This beam joins the two side rails of a washing drone at the rear arms; from its centre (x rearward, y right, z up, mm) the rails' webs face it at y = ±162.8, and their channels are 75.2 high inside and slope 11 degrees, while the beam lies level. At each end four M8 screws reach 15.8 in at (x, z) = (32.6, 17.9), (35.2, -12), (-35.2, 12) and (-32.6, -17.9) and bring 394 N·m of upward bending from the arm; landing legs seat at z = -27 on M5 screws dropped in from above at (-4, ±106) and (-42, ±118), and a radar takes two M4 screws at y = ±48 on the rear face, with its lead at y = 0. A motor loom enters the front face at (y, z) = (±146, -3) through a 20 grommet, keeps a slack loop inside and leaves by each end; the craft works in spray, and 300 beams are needed a year.

The loom needs a hollow beam and the arms need bending strength, so I use a box profile in 6061-T6, extruded, sawn to 325.6 and black anodised. A level box in a sloping channel loses height to its width: at 100 wide, 54 high takes 54 cos 11° + 100 sin 11° = 72 of the 75.2 available.

Walls are 2 and the floor, where the legs' screws bear, is 2.5. With the holes taken out the section modulus is over 11,000 mm³, so 394 N·m gives under 40 MPa.

The M8 screws get round ports of 13 that run the full length, each tied to the wall by a rib, 3 wide at z = ±12. The two at z = ±17.9 lie so near roof and floor that the gaps beside 3 mm ribs would narrow to 0.8 and 0.3, a knife edge that the die can't hold; so these two ribs are 8 wide, which leaves gaps of 1.4 or more. Their 6.8 bores come with the profile, so the ends only need tapping, 18 deep. A rib thickens the rear wall to 5 for the radar's M4 threads. Holes of 10 in the roof let the legs' screws and the key down to the floor. They also let in spray, and on a closed floor over 11 mm of water, some 0.3 L, could stand before it reached the loom's holes. Three holes of 6 drain the floor at y = 0, at x = -41, 0 and 41, one for each lane between the ribs and clear of the rounded corners; the section modulus there stays over 11,000 mm³.

CAD program (FreeCAD, mm):

```python
"""Rear member."""

import math
import FreeCAD as App
import Part
from FreeCAD import Vector


def sin(degrees):
    return math.sin(math.radians(degrees))


def cos(degrees):
    return math.cos(math.radians(degrees))


SIDES = (-1, 1)
X, Y, Z = Vector(1, 0, 0), Vector(0, 1, 0), Vector(0, 0, 1)
CLEAR = {5: 5.5}
TAP_DRILL = {8: 6.8}
RAIL_WEB = 2.2
RAIL_Y = 165
MEMBER_X, MEMBER_W, MEMBER_H, MEMBER_WALL, MEMBER_FLOOR, PORT_R = 345, 100, 54, 2, 2.5, 6.5
MEMBER_Y = RAIL_Y - RAIL_WEB
LOOM_HOLE_D, LOOM_Y, LOOM_RISE = 20, 146, 3
ARM_PITCH = 5
FORK_SCREWS = [(a, z) for a in (-34, 34) for z in (-15, 15)]
SKID_Y = 240
REAR_LEG_AT = (322, 112)
REAR_KNEE_X = 364
LEG_SCREW = 20

PORTS = [(a * cos(ARM_PITCH) - z * sin(ARM_PITCH), a * sin(ARM_PITCH) + z * cos(ARM_PITCH)) for a, z in FORK_SCREWS]
RADAR_SCREW_Y, MEMBER_RIB, LEG_ACCESS_D = 48, 5, 10
PORT_RIB, NEAR_PORT_RIB = 3, 8  # the wide one fills the knife edge between a port and a near roof or floor
MEMBER_DRAIN_X, MEMBER_DRAIN_D = (-41, 0, 41), 6  # one for each lane between the ribs on the floor


def bar(x, z, width, height, radius=0):
    """A bar as long as the member, from its low corner, with its long edges rounded."""
    shape = Part.makeBox(width, 2 * MEMBER_Y, height, Vector(x, -MEMBER_Y, z))
    if radius:
        long_edges = [e for e in shape.Edges if e.BoundBox.YLength > MEMBER_Y]
        shape = shape.makeFillet(radius, long_edges)
    return shape


def rod(at, way, d, length):
    return Part.makeCylinder(d / 2, length, at, way)


def member_body():
    outside = bar(-MEMBER_W / 2, -MEMBER_H / 2, MEMBER_W, MEMBER_H, 5)
    inside = bar(
        -MEMBER_W / 2 + MEMBER_WALL,
        -MEMBER_H / 2 + MEMBER_FLOOR,
        MEMBER_W - 2 * MEMBER_WALL,
        MEMBER_H - MEMBER_FLOOR - MEMBER_WALL,
        3,
    )
    ribs = [bar(MEMBER_W / 2 - MEMBER_RIB, -5, MEMBER_RIB, 10)]  # a rib for small screws
    bores = []
    for x, z in PORTS:
        width = NEAR_PORT_RIB if abs(z) > 15 else PORT_RIB
        height = MEMBER_H / 2 - 1 - abs(z)
        start = Vector(x, -MEMBER_Y, z)
        ribs.append(rod(start, Y, 2 * PORT_R, 2 * MEMBER_Y))
        ribs.append(bar(x - width / 2, z if z > 0 else z - height, width, height))
        bores.append(rod(start, Y, TAP_DRILL[8], 2 * MEMBER_Y))
    return outside.cut(inside).multiFuse(ribs).removeSplitter().cut(bores)


def leg_seats():
    """The leg screws' places under the floor, on a level line across each leg."""
    seats = []
    for side in SIDES:
        top = Vector(REAR_LEG_AT[0] - MEMBER_X, side * REAR_LEG_AT[1], -MEMBER_H / 2)
        lean = Vector(REAR_KNEE_X - REAR_LEG_AT[0], side * (SKID_Y - REAR_LEG_AT[1]), 0)
        level = lean.cross(Z)
        level.normalize()
        seats += [top + level * (k * LEG_SCREW) for k in SIDES]
    return seats


def member_holes():
    holes = [rod(Vector(x, side * MEMBER_Y, z), Y * -side, 8, 18) for x, z in PORTS for side in SIDES]
    holes += [rod(Vector(-MEMBER_W / 2, side * LOOM_Y, -LOOM_RISE), X, LOOM_HOLE_D, MEMBER_RIB + 0.5) for side in SIDES]
    holes += [rod(at, Z, CLEAR[5], 6) for at in leg_seats()]
    holes += [rod(Vector(x, 0, -MEMBER_H / 2), Z, MEMBER_DRAIN_D, MEMBER_FLOOR + 0.5) for x in MEMBER_DRAIN_X]
    holes += [rod(Vector(MEMBER_W / 2, side * RADAR_SCREW_Y, 0), X * -1, 4, 7) for side in SIDES]
    holes += [rod(Vector(k * MEMBER_W / 2, 0, 0), X * -k, 7, 6) for k in SIDES]
    return holes


def make_rear_member():
    member = member_body().cut(member_holes())
    access = [rod(at + Z * MEMBER_H, Z * -1, LEG_ACCESS_D, MEMBER_H - MEMBER_FLOOR) for at in leg_seats()]
    return member.cut(access).removeSplitter()  # the legs' screws bear on the floor


result = make_rear_member()
Part.show(result)
```
